Two bays for mains fittings stand side by side on the base plate of a wafer machine, behind openings in its hood. Design the upright sides of these bays, as one piece for all four places if possible. Heights are from the base plate's top.
- Each bay is 160 wide and 200 high inside, with its middle at 138.
- Its back is a panel 5 thick; shelves 10 thick close it above and below. All are polypropylene and must be joined without gaps.
- The bays' middles are 196 apart.
- The hood's wall lies 20 in front of the panel's face. It comes down from above and may sway by 3.
- The base plate is 12 thick and can be drilled from below. Its top face ends 14 in front of the panel's face, at a chamfer of 3 that guides the hood.
- Load: a hand pushes or pulls the switch on the panel with 50 N, at a height of 173 and 33 from one side of the bay.
- 160 a year.

One piece can serve left and right only if it is symmetrical from front to back. So the panel's groove runs down the middle of a cheek 39 deep, with 17 before the panel and 17 behind. The front 17 also keep 3 from the hood's wall.

The cheek is PP, 10 thick and 248 high, and is welded to panel and shelves. Housings 2 deep locate these first: 5.4 wide for the panel and 10.4 for the lower shelf, which is 0.4 of play; the upper shelf's is open at the top.

It stands on two M5 screws, 20 apart, that come up through the base plate. The cheek nearer the switch takes 50 × 127 / 160 = 40 N, which tips it with 40 × 173 = 6,920 N mm. A pull is worse than a push, as the cheek's front 3 stand over the base plate's chamfer: it tips about the edge of the plate's top face, 26.5 from the loaded screw, and that is 261 N. With 13 of thread in the plastic, about π × 5 × 13 / 2 = 102 mm² carry it, at 2.6 N/mm².

The model, in build123d:

```python
"""Bay cheek."""

import math
from dataclasses import dataclass
from build123d import *

X = Vector(1, 0, 0)
Y = Vector(0, 1, 0)
Z = Vector(0, 0, 1)
MID = Align.CENTER
MIN = Align.MIN
ABOVE = (MID, MID, MIN)
CUT = Mode.SUBTRACT
SIDES = (-1, 1)


def row(count, pitch, middle=0):
    return [middle + (k - (count - 1) / 2) * pitch for k in range(count)]


FLAT = "Countersunk screw"
THREAD_PITCH = {3: 0.5, 4: 0.7, 5: 0.8, 6: 1, 8: 1.25, 10: 1.5}


@dataclass
class Bolts:
    """A set of like screws. The points lie on the face of the tapped piece, and way is where the screws point."""
    kind: str
    d: int
    length: float
    grip: float  # what is clamped under the head
    way: Vector
    points: list
    sink: float = 0  # depth of the counterbore
    through: float = 0  # thickness of a piece that is tapped right through


PLATE = 12  # structural aluminium plate
WIDTH = 830
WALL = 10
SKIRT_Z = 15  # gap over the floor
INNER_W = WIDTH - 2 * WALL
REBATE, GROOVE_PLAY = 2, 0.4  # the sheets are let into each other before they are welded
HOOD_PLAY = 3  # a side, as the hood comes down over the frame's chamfered plates; then it is pushed forward onto the rear posts
FRAME_W = INNER_W - 2 * HOOD_PLAY
BASE_Z = 40  # its top face
BAY_W, BAY_H, BAY_Z = 160, 200, SKIRT_Z + 163
INLET_BAY_Y, BREAKER_BAY_Y = 215, 411
BAY_YS = (INLET_BAY_Y, BREAKER_BAY_Y)
BAY_PANEL_X, BAY_PANEL_T = WIDTH / 2 - 30, 5
BAY_X = BAY_PANEL_X - BAY_PANEL_T / 2  # cheeks and shelves reach as far behind the panel as before it
BAY_DEEP = FRAME_W - 2 * BAY_X
BAY_CHEEKS = [Vector(BAY_X, y + s * (BAY_W + WALL) / 2, BASE_Z) for y in BAY_YS for s in SIDES]
BAY_BOLTS = Bolts(FLAT, 5, 25, PLATE, Z, [p + X * x for p in BAY_CHEEKS for x in row(2, 20)])


def facing(point, way, x_dir=None):
    """A place whose z axis points along way."""
    return Plane(point, x_dir=x_dir or (Y if abs(Vector(way).X) > 0.5 else X), z_dir=way).location


def bore(points, way, d, depth):
    with Locations(*[facing(p, way) for p in points]):
        Cylinder(d / 2, depth, align=ABOVE, mode=CUT)


def blind_threads(points, way, d, depth):
    bore(points, way, d, depth)
    bore(points, way, round(d - THREAD_PITCH[d], 1), depth + 3 * THREAD_PITCH[d])


def tapped_holes(origin, *sets):
    for b in sets:
        points = [p - origin for p in b.points]
        if b.through:
            bore(points, b.way, b.d, b.through)
        else:
            blind_threads(points, b.way, b.d, math.ceil(b.length - b.grip + 1.5 * THREAD_PITCH[b.d]))


with BuildPart() as cheek:
    Box(BAY_DEEP, WALL, BAY_Z + BAY_H / 2 + WALL - BASE_Z, align=ABOVE)
    with BuildSketch(Plane.XZ.offset(-WALL / 2)):  # housings of the panel and both shelves
        with Locations((0, BAY_Z - BASE_Z)):
            Rectangle(BAY_PANEL_T + GROOVE_PLAY, BAY_H)
            with GridLocations(0, BAY_H + WALL + GROOVE_PLAY, 1, 2):
                Rectangle(BAY_DEEP, WALL + GROOVE_PLAY)
    extrude(amount=REBATE, mode=CUT)
    tapped_holes(BAY_CHEEKS[0], BAY_BOLTS)

result = cheek.part
```
